An actuator swings through a slot in a robot's lid and on through a slot in the 2 mm aluminium electronics tray below, and rainwater drips in with it. Along each edge of the tray's slot, 42 mm from the middle, something must keep the drips off the electronics and stiffen the tray, which stands on rubber mounts and is 137 mm wide on each side of the slot. From the inner face of the tray's front rim and its top face, the rim is 18 mm high with a small bend at its foot, the lid's slot begins at 140 mm, the tray ends at 310 mm, and the lid's underside is 105 mm up; cables cross within the first 110 mm, the lowest about 30 mm up. Two go into each robot, 50 a year.

One upright rib can do both jobs. It is a flat 2 mm 5052 blank, cut by laser and welded along the slot's edge, of the same alloy and thickness as the tray, so that both heat evenly.

Behind 110 mm it stands 95 mm high. That begins 30 mm ahead of the lid's slot, so drips land between the two ribs, and it leaves 10 mm under the lid. In front it drops to 18 mm, level with the rim, and the cables cross above it.

The height gives the stiffness: 2 × 95³/12 is about 143,000 mm⁴, while a 2 mm sheet 137 mm wide has only 91 mm⁴. The low front part still has about 970 mm⁴ and ties the tall part to the rim. A 3 mm chamfer at the front foot clears the rim's bend, and 8 mm radii take the sharpness off the upper corners and ease the step.

The model, in build123d:

```python
"""Splash guard. A rib on each side of the tray's slot, from the front rim to the tray's rear end: what drips past the shoulder actuator falls between the two to the hull's drains.

Drawn from the side, x to the rear and y up: the rim's inner face is at x = 10, and the tray's top face at y = 347."""

from build123d import *

THIN = 2
SHEET = 3
DECK_Z = 331
EDGE_Z = DECK_Z - SHEET
GUARD_Y0 = 120
GUARD_H = 95
TRAY_RIM = 18
MOUNT_H = 15
TRAY_Z = EDGE_Z + MOUNT_H + THIN
TRAY_Y0 = 8
TRAY_Y1 = 320
SHELF_Z = TRAY_Z + THIN

front, low, high = TRAY_Y0 + THIN, SHELF_Z + TRAY_RIM, SHELF_Z + GUARD_H
with BuildPart() as guard:
    with BuildSketch() as flat:
        Polygon((front, SHELF_Z + SHEET), (front + SHEET, SHELF_Z), (TRAY_Y1, SHELF_Z), (TRAY_Y1, high), (GUARD_Y0, high), (GUARD_Y0, low), (front, low), align=None)
        fillet([v for v in flat.vertices() if v.X > front + SHEET and v.Y > SHELF_Z + SHEET], 8)
    extrude(amount=THIN)

result = guard.part
```
